The floor of an outdoor switchgear box that hangs on a lifting machine. The mains lead comes in here.

- It closes the bottom between two side walls whose inner faces are 309.6 mm apart. The back's inner face is 1.2 mm in front of the box's rear outside, and the inside corners there have a radius of 1.2 mm.
- The door opening's plane is 160 mm in front of that rear outside.
- The door's gasket, 9 mm wide, crosses the front from 6.5 to 15.5 mm above the box's underside. The side walls have matching lips, 15 mm wide and mitred at 45 degrees.
- An M16 cable gland for the 8 mm mains lead sits 9 mm from the middle toward the mast, 75 mm from the rear outside.
- People will tug the lead.
- 60 a year.

A flat sheet would close the hole but leave the gasket nothing to press on. So the front edge turns up in a 15 mm lip, which carries 8.5 mm of the gasket's 9 and keeps the long edge straight. Its ends are cut at 45 degrees to meet the side walls' lips without overlapping. Each mitre stays 0.4 mm open under the gasket, and the bends stop short of the corner, which leaves a hole of about 2.7 mm outside the gasket. Both are welded shut, or rain gets into the box.

It is 1.21 mm DC01, cut by laser and bent once. The sheet goes between the walls and is welded along its edges. At the full 309.6 mm between them it would have no clearance and wouldn't drop in. So it is 309.2 mm wide, which leaves 0.2 mm a side for the weld to close. Its two rear corners are rounded 1.5 mm to clear the 1.2 mm bends there.

The gland hole is 16.2 mm, cut in the same laser pass. At 75 mm from the rear it lies near the middle of the depth, with room for the lock nut all round.

CAD program (FreeCAD, mm):

```python
"""Power floor."""

import math

import FreeCAD as App
import Part
from FreeCAD import Vector

BOX_SHEET = 1.21
BOX_W = 312
BOX_D = 160
BOX_LIP = 15
POWER_GLANDS = [("inner", 20, 122, 105), ("inner", 20, 10, 105), ("inner", 25, -128, 105), ("bottom", 16, 9, 75)]


def bend(y, length, t):
    """A right-angle bend of inside radius t, along x. It starts at y, with the sheet's underside at z = 0, and turns up."""
    x = -length / 2
    c = math.sqrt(0.5)
    a, b = Vector(x, y, 0), Vector(x, y + 2 * t, 2 * t)
    c_in, d = Vector(x, y + t, 2 * t), Vector(x, y, t)
    outside = Part.Arc(a, Vector(x, y + 2 * t * c, 2 * t * (1 - c)), b)
    inside = Part.Arc(c_in, Vector(x, y + t * c, 2 * t - t * c), d)
    profile = Part.Wire([
        outside.toShape(),
        Part.LineSegment(b, c_in).toShape(),
        inside.toShape(),
        Part.LineSegment(d, a).toShape(),
    ])
    return Part.Face(profile).extrude(Vector(length, 0, 0))


def lip(y, length):
    """The bend and the mitred return lip that the door's gasket lies on."""
    t = BOX_SHEET
    half, wide = length / 2 - 2 * t - 0.3, BOX_LIP - 2 * t
    knee = bend(y, 2 * half, t)
    back = y + 2 * t
    points = [
        Vector(-half, back, 2 * t),
        Vector(half, back, 2 * t),
        Vector(half - wide, back, 2 * t + wide),
        Vector(wide - half, back, 2 * t + wide),
    ]
    flange = Part.Face(Part.makePolygon(points + points[:1])).extrude(Vector(0, -t, 0))
    return knee.fuse(flange)


glands = POWER_GLANDS

t, half = BOX_SHEET, BOX_W / 2 - BOX_SHEET - 0.2  # drops in between the side walls; the weld closes the gap
end = Part.makeBox(2 * half, BOX_D - 3 * t, t, Vector(-half, t, 0))
corners = [e for e in end.Edges if e.BoundBox.YMax < t + 0.01 and abs(e.CenterOfMass.x) > half - 0.01]
end = end.makeFillet(1.5, corners)
end = end.fuse(lip(BOX_D - 2 * t, BOX_W)).removeSplitter()
for wall, thread, along, depth in glands:
    if wall == "bottom":
        end = end.cut(Part.makeCylinder(thread / 2 + 0.1, 2 * t, Vector(-along, depth, -t / 2)))

result = end
Part.show(result)
```
